A dust drawer in the back of a cleaning robot is held shut by two 6 mm magnets on its face, and this part is what they close on. Take the deck's top as z = 0 and the magnets' contact plane as y = 0, with y rearward: the magnets meet it at x = ±45, z = 13, while the 3 mm deck runs on beneath them to y = 2.5 and has M4 clearance holes at (±30, −32), screwed from below. The drawer's seal pushes outward with about 6 N, and a hand may shove the drawer home with 50 N. Free room is x ±63, y back to −46 and z up to 32, in damp air with disinfectant; 200 are needed a year.

Magnets need steel to hold on to, and it must reach them 13 mm above the deck. An angle does both: its foot lies on the deck and its upright rises to the magnets, with its face 2.5 mm inside the deck's edge. It is 2 mm DC01 sheet, laser-cut, bent once and zinc plated against the damp.

The upright is 22 mm high, so the magnets at 13 mm land fully on flat steel above the bend. At 120 mm wide it reaches 15 mm past each magnet's centre. A 50 N shove at that height bends the sheet with 50 × 13 / 80 = 8 MPa, so thickness is no concern.

The foot runs 42 mm forward, which leaves 10 mm of metal beyond the screw line. Its two holes are 5.4 mm, for clinch nuts, because the screws come from under the deck.

The part in CadQuery (millimetres):

```python
"""Hatch angle. The hatch's magnets close on it."""

import cadquery as cq

SIDES = (1, -1)  # the robot's left and right; it faces -y


def pair(*points):
    """Each point and its twin on the other side."""
    return [(side * p[0], *p[1:]) for p in points for side in SIDES]


CLINCH = {3: (4.2, 6.3, 1.5), 4: (5.4, 7.9, 2)}  # self-clinching nuts: hole, body, height
CLINCH_HOLE = CLINCH[4][0]
BRACKET_T = 2
ANGLE_W = 120
ANGLE_FOOT = 42
ANGLE_H = 22
ANGLE_SCREWS = pair((30, -32))

t = BRACKET_T
angle = (
    cq.Workplane("YZ")
    .moveTo(-ANGLE_FOOT, 0)
    .lineTo(-2 * t, 0)
    .tangentArcPoint((0, 2 * t), relative=False)
    .lineTo(0, ANGLE_H)
    .lineTo(-t, ANGLE_H)
    .lineTo(-t, 2 * t)
    .tangentArcPoint((-2 * t, t), relative=False)  # an inside radius of one thickness
    .lineTo(-ANGLE_FOOT, t)
    .close()
    .extrude(ANGLE_W / 2, both=True)
    .copyWorkplane(cq.Workplane("XY", origin=(0, 0, t)))
    .pushPoints(ANGLE_SCREWS)
    .hole(CLINCH_HOLE)
)

result = angle
```
